The turret of a 20 kg robot arm turns on the base and carries the shoulder; 800 are needed a year. Heights are from the floor, x and y from the vertical turning axis. Below, at height 260, it sits on a reducer case with a 210 mm pilot and fourteen M10 on a 233 mm circle. Inside turn a 207 mm gear at heights 307 to 323 and, at y −135.75, its 70.5 mm pinion, whose motor stands at height 383 (pilot 110, four M8 on 145). The gear's hollow shaft runs in a bearing of 90 mm outside diameter at heights 325 to 335, under a seal cap (pilot 78, seat at height 347, three M5 on 92). A 28 mm pin, sunk 32 mm into the underside at x −160, y 16, takes the blows of the turning stop. The shoulder axis lies along y at x −170, height 494.6: an equal motor seats at y −14, a reducer at y 72 (pilot 200, twelve M10 on 226). The arm turns beyond y 118; 142° forward and 67° back of upright, its stop dog presses a pad, centred 144 mm from the shoulder axis at y 94, with 18.6 kN. The gear room holds grease.

Stiffness and stop blows matter more than weight here, because the piece sits over the turning axis. Ductile iron takes the 18.6 kN on cast shoulders without the brittleness of grey iron. Sand casting forms the gear rooms with cores; the piece is cast on its side, parted through the turning axis, then milled. The space over the drum, between pinion housing, cheek and web, draws neither way and needs a core of its own.

A drum of 252 mm holds the gears, and a single cheek rises from it, with the shoulder motor on one face and the reducer on the other. The case bore is 210 mm, so the 207 mm gear passes in with the reducer; above it the cored room widens to 216. The pinion has its own 76 mm bore in a housing with 8 mm walls; only toward the turning axis, above the drum, is the metal 38 mm thick.

A web behind the cheek ties it to the drum, and a rib stiffens the other side. The shoulders for the pads end at y 116, 2 mm short of the arm's plane, and the rear one is tied back to the cheek.

CAD program (CadQuery, mm):

```python
"""Turret."""

import math
import cadquery as cq

X, Y, Z = cq.Vector(1, 0, 0), cq.Vector(0, 1, 0), cq.Vector(0, 0, 1)


class Holes:
    def __init__(self, points, axis, d, depth, kind="drill", pitch=None):
        self.points, self.axis, self.d, self.depth, self.kind, self.pitch = points, axis, d, depth, kind, pitch


class Seat:
    def __init__(self, centre, axis, d, depth, cored=0, lead=0, above=4):
        self.centre, self.axis, self.d, self.depth, self.cored, self.lead, self.above = centre, axis, d, depth, cored, lead, above


class Pin:
    def __init__(self, d, length):
        self.d, self.length = d, length


class Bearing:
    def __init__(self, bore, od, width):
        self.bore, self.od, self.width = bore, od, width


class Motor:
    def __init__(self, frame, pilot, spigot, pcd, screw, cord):
        self.frame, self.pilot, self.spigot, self.pcd, self.screw, self.cord = frame, pilot, spigot, pcd, screw, cord


class Cycloidal:
    def __init__(self, od, pcd, places, screw, pilot, spigot, face, gaps=()):
        self.od, self.pcd, self.places, self.screw = od, pcd, places, screw
        self.pilot, self.spigot, self.face, self.gaps = pilot, spigot, face, gaps


def square_to(centre, axis):
    """The plane through centre that looks along axis."""
    return cq.Plane(cq.Vector(centre), Y if abs(axis.x) > 0.5 else X, axis)


def ring(centre, axis, pcd, count, start=0, gaps=()):
    """Points on a bolt circle."""
    plane = square_to(centre, axis)
    angles = [math.radians(start + 360 * k / count) for k in range(count) if k not in gaps]
    return [plane.toWorldCoords((pcd / 2 * math.cos(t), pcd / 2 * math.sin(t), 0)) for t in angles]


def ring_recess(centre, axis, bore, cord):
    """The step round a bore's mouth that takes an O-ring."""
    return Seat(centre, axis, bore + 2 * GROOVE_WIDE * cord, (1 - SQUEEZE) * cord, bore, above=0.5)


def grease_port(name, point, axis, depth, stock):
    """A spot face for the plug's collar, and its thread."""
    return {f"{name} seat": Holes([point + axis * stock], axis, GREASE_COLLAR + 2, stock, "flat"), name: Holes([point], axis, GREASE_D, depth, "tap through", GREASE_PITCH)}


SHOULDER_AHEAD = 170
SHOULDER_HIGH = 494.6
SHOULDER = cq.Vector(-SHOULDER_AHEAD, 0, SHOULDER_HIGH)
RANGES = {"J1": [-155, 155], "J2": [-140, 65], "J3": [-75, 110], "J4": [-180, 180], "J5": [-115, 115], "J6": [-360, 360]}
OVERRUN = 2  # degrees from the end of a range to its stop
ZERO_PIN = 8
PITCH = {3: 0.5, 4: 0.7, 5: 0.8, 6: 1, 8: 1.25, 10: 1.5, 12: 1.75}
STOCK = 4
DRILL_POINT = 140
SQUEEZE, GROOVE_WIDE = 0.2, 1.4  # O-rings, by the cord
GREASE_D = 10
GREASE_PITCH = 1
GREASE_COLLAR = 14
LARGE = Motor(frame=130, pilot=110, spigot=5, pcd=145, screw=8, cord=2)
RV1 = Cycloidal(od=250, pcd=233, places=16, screw=10, pilot=210, spigot=12, face=60, gaps=(4, 12))
RV2 = Cycloidal(od=244, pcd=226, places=12, screw=10, pilot=200, spigot=22, face=46)
SEAL2 = (40, 62, 7)
MODULE = 1.5
PINION1_TEETH, WHEEL1_TEETH = 45, 136
CENTRES1 = MODULE * (PINION1_TEETH + WHEEL1_TEETH) / 2
BEARING1 = Bearing(70, 90, 10)
BEARING1_Z = 325
END_FLOAT = 0.5  # behind their outer rings, as the reducers locate the inputs
BASE_TOP = 200
STOP_PIN = cq.Vector(-160, 16, BASE_TOP + RV1.face)
ZERO1_R = 139
TURRET_SEAT, FLANGE_R, FLANGE_TOP, DRUM_R, DRUM_TOP, DRUM_ROOF = BASE_TOP + RV1.face, 148, 277, 126, 341, 326
CAP_SEAT, MOTOR1_SEAT, PAD_THICK = 347, 383, 20
CHEEK_R, CHEEK_NEAR, CHEEK_WEB, CHEEK_FAR, MOTOR2_SEAT, RV2_SEAT = 127, -15, -5, 66, -14, 72
MOTOR1 = cq.Vector(0, -CENTRES1, MOTOR1_SEAT)
STOP_SHANK = Pin(28, 42)
STOP_SUNK = 32
LUGS = [cq.Vector(x, -174, 281) for x in (-69, 69)]
ZERO2_R = 140
ZERO_LUG = SHOULDER + cq.Vector(0, 28, ZERO2_R)
GREASE2 = -85  # from J2
DOG_HALF, PAD2_R, PAD2_SIZE, PAD2_THICK, LEDGE2, SHOULDER2_TOP = 11.5, 144, (32, 40), 40, 73.5, 116
STOPS2 = {way: cq.Location(SHOULDER, Y, end + way * (OVERRUN + DOG_HALF)) for way, end in zip((-1, 1), RANGES["J2"])}
PAD2_THREADS = {way: Holes([cq.Vector(way * PAD2_THICK, LEDGE2 + 0.5 + PAD2_SIZE[1] / 2, PAD2_R)], X * -way, 6, 13, "tap") for way in STOPS2}  # from each stop
CAP_D = 104
CAP_PCD = 92
CAP_PILOT = 78
CAP_CORD = 2
CAP_RING_Z = CAP_SEAT - 3.5
CAP_GROOVE = Pin(CAP_PILOT + 2 * (1 - SQUEEZE) * CAP_CORD, GROOVE_WIDE * CAP_CORD)
CAP_SCREWS = ring((0, 0, 0), Z, CAP_PCD, 6, -90)[:3]  # on the side that the cheek leaves open
BRACKET_SEAT, BRACKET_SCREWS = cq.Vector(40, 98, 350), (-12, 12)  # for the conduit bracket
TURRET_WORK = {
    "J1 case bore": Seat(cq.Vector(0, 0, TURRET_SEAT), -Z, RV1.pilot, 36, RV1.pilot - 2 * STOCK, 1),
    "J1 case threads": Holes(ring((0, 0, TURRET_SEAT), -Z, RV1.pcd, RV1.places, gaps=RV1.gaps), -Z, RV1.screw, 21, "tap"),
    "tooling holes": Holes(ring((0, 0, TURRET_SEAT), Z, 274, 9, 15)[:4], -Z, 8.5, FLANGE_TOP - TURRET_SEAT + 1),
    "J1 zero pin hole": Holes([cq.Vector(ZERO1_R, 0, TURRET_SEAT)], -Z, ZERO_PIN, FLANGE_TOP - TURRET_SEAT + 1, "ream"),
    "stop pin bore": Seat(STOP_PIN, -Z, STOP_SHANK.d, STOP_SUNK, 0, 0.5),
    "stop pin thread": Holes([STOP_PIN + Z * STOP_SUNK], -Z, 10, 18, "tap"),
    "J1 motor pilot": Seat(MOTOR1, Z, LARGE.pilot, LARGE.spigot + 1, 76, 1),
    "J1 motor threads": Holes(ring(MOTOR1, Z, LARGE.pcd, 4, 45), Z, LARGE.screw, PAD_THICK + 1, "tap through"),
    "J1 O-ring recess": ring_recess(MOTOR1, Z, LARGE.pilot, LARGE.cord),
    "cap pilot": Seat(Z * DRUM_ROOF, -Z, CAP_PILOT, CAP_SEAT + STOCK - DRUM_ROOF, 70, 0, 1),
    "bearing relief": Seat(Z * DRUM_ROOF, -Z, BEARING1.od - 6, BEARING1_Z + BEARING1.width + 1 - DRUM_ROOF, CAP_PILOT, 0, 1),
    "bearing seat": Seat(Z * DRUM_ROOF, -Z, BEARING1.od, BEARING1_Z + BEARING1.width + END_FLOAT - DRUM_ROOF, BEARING1.od - 6, 0.5, 1),
    "drum threads": Holes([cq.Vector(DRUM_R - 1, y, 305) for y in (-20, 20)], X, 6, 10, "tap"),
    "cap threads": Holes([p + Z * CAP_SEAT for p in CAP_SCREWS], Z, 5, 7, "tap"),
    "bracket threads": Holes([BRACKET_SEAT + X * x for x in BRACKET_SCREWS], Z, 6, 12, "tap"),
    "lifting eye thread": Holes([cq.Vector(-56, 46, 598.5)], Z, 12, 22, "tap"),
    "J2 motor pilot": Seat(SHOULDER + Y * MOTOR2_SEAT, -Y, LARGE.pilot, 14, 50, 1),
    "J2 O-ring recess": ring_recess(SHOULDER + Y * MOTOR2_SEAT, -Y, LARGE.pilot, LARGE.cord),
    "J2 seal seat": Seat(SHOULDER, -Y, SEAL2[1], SEAL2[2] + 1, 50, 0.5),
    "J2 motor threads": Holes(ring(SHOULDER + Y * MOTOR2_SEAT, -Y, LARGE.pcd, 4, 45), -Y, LARGE.screw, 19, "tap"),
    "J2 grease inlet": Holes([SHOULDER + cq.Vector(GREASE2, MOTOR2_SEAT, 0)], -Y, GREASE_D, 30, "tap through", GREASE_PITCH),
    **grease_port("J1 grease inlet", cq.Vector(0, -CENTRES1 - 45, 323), -Y, 10, 1),
    "lug threads": Holes(LUGS, -Y, 10, 18, "tap"),
    "J2 zero pin hole": Holes([ZERO_LUG], -Y, ZERO_PIN, CHEEK_FAR - ZERO_LUG.y + 1, "ream"),
    "J2 case bore": Seat(SHOULDER + Y * RV2_SEAT, Y, RV2.pilot, RV2.spigot + 2, RV2.pilot - 2 * STOCK, 1),
    "J2 case threads": Holes(ring(SHOULDER + Y * RV2_SEAT, Y, RV2.pcd, RV2.places), Y, RV2.screw, 22, "tap"),
}


def placed(part, location):
    """The part, moved to a location."""
    return cq.Workplane(obj=part.val().moved(location))


def rod(start, axis, length, d, end_d=None):
    """A cylinder, or a cone with end_d."""
    if end_d is None:
        return cq.Workplane(square_to(start, axis)).circle(d / 2).extrude(length)
    return cq.Workplane(obj=cq.Solid.makeCone(d / 2, end_d / 2, length, cq.Vector(start), axis))


def turned(first, *runs):
    """A solid of revolution about z. A run is a corner (radius, z), or a list of three such points on an arc."""
    profile = cq.Workplane("XZ").moveTo(*first)
    for run in runs:
        if isinstance(run, list):
            start, middle, end = run
            profile = profile.lineTo(*start).threePointArc(middle, end)
        else:
            profile = profile.lineTo(*run)
    return profile.close().revolve(360, (0, 0, 0), (0, 1, 0))


def outline(workplane, circles, inset=0):
    """The line stretched round circles (u, v, radius), taken anticlockwise."""
    rounds = [(u, v, r - inset) for u, v, r in circles]
    angles = [math.atan2(v1 - v0, u1 - u0) - math.acos((r0 - r1) / math.hypot(u1 - u0, v1 - v0)) for (u0, v0, r0), (u1, v1, r1) in zip(rounds, rounds[1:] + rounds[:1])]
    path = workplane
    for k, (u, v, r) in enumerate(rounds):
        swing = (angles[k] - angles[k - 1]) % math.tau
        turns = [angles[k - 1] + swing * f for f in (0, 0.5, 1)]
        start, middle, end = [(u + r * math.cos(t), v + r * math.sin(t)) for t in turns]
        path = path.lineTo(*start) if k else path.moveTo(*start)
        path = path.threePointArc(middle, end)
    return path.close().val()


def oblong(u0, u1, v0, v1, r):
    """The corner circles of a rounded rectangle."""
    return [(u1 - r, v1 - r, r), (u0 + r, v1 - r, r), (u0 + r, v0 + r, r), (u1 - r, v0 + r, r)]


def slab(axis, circles, *levels, edges=(0, 0)):
    """An outline drawn out along X, Y or Z through levels, each a place or (place, inset for draft); edges: the radii at its low and high end."""
    plane, letter = ("YZ", "X") if axis == X else ("XZ", "Y") if axis == Y else ("XY", "Z")
    levels = [level if isinstance(level, tuple) else (level, 0) for level in levels]
    wires = [outline(cq.Workplane(plane, origin=(axis * at).toTuple()), circles, inset) for at, inset in levels]
    solid = cq.Workplane(obj=cq.Solid.makeLoft(wires, True))
    for end, r in zip("<>", edges):
        if r:
            solid = solid.faces(end + letter).edges().fillet(r)
    return solid


def drilling(holes):
    """Diameter and full depth of the drill that comes before tap or reamer."""
    if "tap" in holes.kind:
        pitch = holes.pitch or PITCH[holes.d]
        return holes.d - pitch, holes.depth + (2 * pitch if holes.kind == "tap" else 1)
    return (holes.d - 0.2, holes.depth + 1) if holes.kind == "ream" else (holes.d, holes.depth)


def cutters(f):
    """The solids that a seat or a set of holes takes away."""
    r = f.d / 2
    if isinstance(f, Seat):
        mouth = [(r + f.lead, 0), (r, -f.lead)] if f.lead else []
        tool, points = turned((0, f.above), (r + f.lead, f.above), *mouth, (r, -f.depth), (0, -f.depth)), [f.centre]
    else:
        d, depth = drilling(f)
        tip = 0 if f.kind == "flat" else d / 2 / math.tan(math.radians(DRILL_POINT / 2))
        full = f.depth + (2 * (f.d - d) if f.kind == "tap through" else 0)
        core = [(d / 2, -full), (d / 2, -depth), (0, -depth - tip)] if depth >= full else [(0, -full)]
        corners = dict.fromkeys([(0, 2), (r, 2), (r, -full), *core])  # a plain drill has no step
        tool, points = turned(*corners), f.points
    return [tool.val().moved(cq.Location(square_to(p, f.axis))) for p in points]


CHEEK = [(SHOULDER.x, SHOULDER.z, CHEEK_R), (-180, 269, 12), (-84, 269, 12)]
BACK_WEB = [(-44, 588, 10), (-100, 588, 10), (-100, 335, 5), (84, 335, 5)]


def stop_shoulder(way, inward=0):
    """The shoulder behind a J2 pad; its face has stock for the mill."""
    face = PAD2_THICK + 1
    return [(way * u, v, 4) for u, v in ((face, 130 - inward), (80, 110 - inward), (80, 146), (face, 158))][::way]


x, z, half = SHOULDER.x, SHOULDER.z, LARGE.frame / 2 + 2
drum = turned(
    (0, TURRET_SEAT - STOCK),
    (FLANGE_R, TURRET_SEAT - STOCK),
    [(FLANGE_R, FLANGE_TOP - 7), (FLANGE_R - 1.8, FLANGE_TOP - 2.8), (FLANGE_R - 6, FLANGE_TOP - 1)],
    [(DRUM_R + 4, FLANGE_TOP), (DRUM_R + 1.2, FLANGE_TOP + 1.3), (DRUM_R, FLANGE_TOP + 4)],
    [(DRUM_R, DRUM_TOP - 4), (DRUM_R - 1.2, DRUM_TOP - 1.2), (DRUM_R - 4, DRUM_TOP)],
    (0, DRUM_TOP),
)
skin = (
    slab(Y, CHEEK, (CHEEK_NEAR, 0.4), 0, (CHEEK_FAR, 1.6), edges=(2.5, 3))
    .cut(slab(Y, [(x, z, CHEEK_R - 7), (-170, 286, 7), (-85, 286, 7)], CHEEK_NEAR - 1, (CHEEK_WEB, 0.6), edges=(0, 3)))  # sunk web inside the rim
    .union(slab(Y, oblong(x - half, x + half, z - half, z + half, 7), (MOTOR2_SEAT - STOCK, 0.5), 0))  # J2 motor pad
    .union(slab(Y, [(x + GREASE2, z, 15), (x - 50, z, 15)], (MOTOR2_SEAT - 3, 0.5), 0))  # grease boss
    .union(rod(SHOULDER + Y * 60, Y, RV2_SEAT + STOCK - 60, RV2.od + 3, RV2.od + 2))
)
for way, at in STOPS2.items():
    skin = skin.union(placed(slab(Y, stop_shoulder(way), (60, -1.1), SHOULDER2_TOP, edges=(0, 2)), at))
skin = (
    skin.union(placed(slab(Y, stop_shoulder(1, 24), (30, 0.6), 58, edges=(2, 0)), STOPS2[1]))  # ties the rear shoulder to the cheek
    .union(slab(Y, BACK_WEB, 54, (CHEEK_FAR + 1, 0.4)))
    .union(slab(Y, [(-44, 588, 10.5), (-100, 588, 10.5), (-70, 500, 10), (-25, 550, 9)], 28, (60, 0.6), edges=(3, 0)))  # lug for the lifting eye
    .union(slab(Y, [(x + 7, z + 148, 4), (x - 7, z + 148, 4), (x - 16, z + 120, 4), (x + 16, z + 120, 4)], ZERO_LUG.y, (CHEEK_FAR - 0.5, 0.8)))
    .union(drum.rotate((0, 0, 0), (0, 0, 1), 180))
    .union(slab(X, [(-4, 424, 4), (-66, 338, 4), (-4, 338, 4)], -98, -88, edges=(3, 3)))  # rib
    .union(slab(Z, [(0, -CENTRES1, 46), (0, -106, 46)], 272, MOTOR1_SEAT - 10, edges=(8, 0)))  # pinion housing
    .union(slab(Z, oblong(-half, half, -CENTRES1 - half, -CENTRES1 + half, 7), MOTOR1_SEAT - PAD_THICK, MOTOR1_SEAT + STOCK))
)
for p in LUGS:
    skin = skin.union(slab(Y, oblong(p.x - 10, p.x + 10, p.z - 10, p.z + 10, 4), (p.y, 0.8), (-90, -0.8)))
skin = (
    skin.union(rod((0, 0, DRUM_TOP - 2), Z, CAP_SEAT + 5 - DRUM_TOP, CAP_D + 2, CAP_D))
    .union(slab(Z, oblong(17, 63, 56, 109, 8), DRUM_TOP - 2, (BRACKET_SEAT.z + 3, 1)))  # bracket pad
)

r1, r2 = RV1.pilot / 2 - STOCK, RV2.pilot / 2 - STOCK
drum_room = turned(
    (0, 250),
    (r1, 250),
    (r1, 288),
    (r1 + 7, 294),
    [(r1 + 7, DRUM_ROOF - 4), (r1 + 5.8, DRUM_ROOF - 1.2), (r1 + 3, DRUM_ROOF)],
    (35, DRUM_ROOF),
    (35, CAP_SEAT + 8),
    (0, CAP_SEAT + 8),
)
cheek_room = turned((0, -22), (25, -22), (25, 15), [(r2 - 4, 15), (r2 - 1.2, 16.2), (r2, 19)], (r2, RV2_SEAT + 8), (0, RV2_SEAT + 8))
room = (
    drum_room
    .union(rod((0, -CENTRES1, 286), Z, 106, 76))
    .union(placed(cheek_room, cq.Location(square_to(SHOULDER, Y))))
)

turret = (
    skin.cut(room)
    .cut(rod((0, 0, TURRET_SEAT), -Z, 50, 2000))
    .cut(rod(MOTOR1, Z, 10, 200))
    .cut(rod(SHOULDER + Y * MOTOR2_SEAT, -Y, 10, 216))
    .cut(rod(SHOULDER + Y * RV2_SEAT, Y, 10, RV2.od + 6))
)
for way, at in STOPS2.items():
    mill = slab(Y, oblong(-10, 10, -30, 30, 1), LEDGE2, SHOULDER2_TOP + 1)
    turret = turret.cut(placed(mill, at * cq.Location((way * (PAD2_THICK - 10), 0, PAD2_R))))
turret = (
    turret.cut(slab(Z, oblong(-26, 40, -13, 27, 8), 0, 10).translate(BRACKET_SEAT))
    .cut(rod((0, 0, CAP_SEAT), Z, 5, CAP_D + 3))
    .cut(rod(Z * (CAP_RING_Z - CAP_GROOVE.length / 2), Z, CAP_GROOVE.length, CAP_GROOVE.d))
)

tools = [tool for f in TURRET_WORK.values() for tool in cutters(f)]
tools += [tool.moved(STOPS2[way]) for way, f in PAD2_THREADS.items() for tool in cutters(f)]
turret = turret.cut(cq.Workplane().newObject(tools))

result = turret
```
